Grip decides how fast our little line-following robot can start and corner, and that is this tyre's job. The robot weighs up to 170 g on two driven wheels, so each tyre carries about 0.8 N; the motor can put more than 2 N at the tread. Floors are smooth, dry and a bit dusty.

Measured from the axle and the wheel's mid-plane, in mm: the plastic rim has a radius of 12.7 and is 6.6 wide. A ridge runs round its mid-plane, 0.5 high, 1.6 wide at the foot and 1.0 at the top. Rolling diameter should be 32 to 33 when fitted. A fixed arch surrounds the wheel at radius 18.2.

It must go on by hand, without glue, and stay on when the robot is pushed sideways. Yearly need: 20,000.

With 2 N available at the tread and only 0.8 N of weight on it, the wheel will slip before the motor stalls. A soft, grippy rubber is therefore worth more than torque. Silicone does that, wipes clean of dust, and stretches easily over the rim.

The ring is moulded with an inside radius of 12.35, so the rim stretches it by 0.35/12.35 = 2.8 %. That clamps it without glue. A groove 0.5 deep takes the rim's ridge, with 0.1 of room at each side of the ridge's foot, and stops the tyre from creeping sideways.

As moulded it is 32 across and 6.2 wide; on the rim its radius grows by about 0.3, which still leaves 1.9 to the arch. The shoulders are rounded at 1.9. Eighty ribs run across the tread, 0.7 wide with grooves 0.35 deep.

It is pressed in a two-part mould split at the middle of the tread, and the inner groove simply strips off the core.

The model, in build123d:

```python
"""Tyre."""

from math import pi
from build123d import *

WHEEL_R = 16
TYRE_W, TYRE_SHOULDER, TYRE_STRETCH = 6.2, 1.9, 0.35  # drawn as moulded; on its rim it stands about 0.3 higher
TREAD_RIBS, TREAD_RIB_W, TREAD_DEPTH = 80, 0.7, 0.35
RIM_R = 12.7
BEAD_W, BEAD_H = 1.6, 0.5  # ridge that keeps the tyre on


def outline(*points):
    """A face through the points; a point with a third number rounds its corner."""
    with BuildSketch() as shape:
        with BuildLine():
            Polyline(*(p[:2] for p in points), close=True)
        make_face()
        for p in (p for p in points if len(p) == 3):
            fillet(shape.vertices().sort_by_distance(p[:2])[0], p[2])
    return shape.sketch


half, seat = TYRE_W / 2, RIM_R - TYRE_STRETCH
section = lambda r, low: outline((low, -half), (r, -half, TYRE_SHOULDER), (r, half, TYRE_SHOULDER), (low, half))
with BuildPart() as tyre:
    revolve(Plane.XZ * section(WHEEL_R, seat), Axis.Z)
    with BuildPart(mode=Mode.PRIVATE) as grooves:
        with BuildSketch():
            with PolarLocations(WHEEL_R, TREAD_RIBS, start_angle=180 / TREAD_RIBS):
                Rectangle(2 * TYRE_SHOULDER + 1, 2 * pi * WHEEL_R / TREAD_RIBS - TREAD_RIB_W)
        extrude(amount=half - 0.15, both=True)
        revolve(Plane.XZ * section(WHEEL_R - TREAD_DEPTH, seat), Axis.Z, mode=Mode.SUBTRACT)
    add(grooves.part, mode=Mode.SUBTRACT)
    revolve(Plane.XZ * outline((seat, -BEAD_W / 2 - 0.1), (seat + BEAD_H, 0.3 - BEAD_W / 2), (seat + BEAD_H, BEAD_W / 2 - 0.3), (seat, BEAD_W / 2 + 0.1)), Axis.Z, mode=Mode.SUBTRACT)

result = tyre.part
```
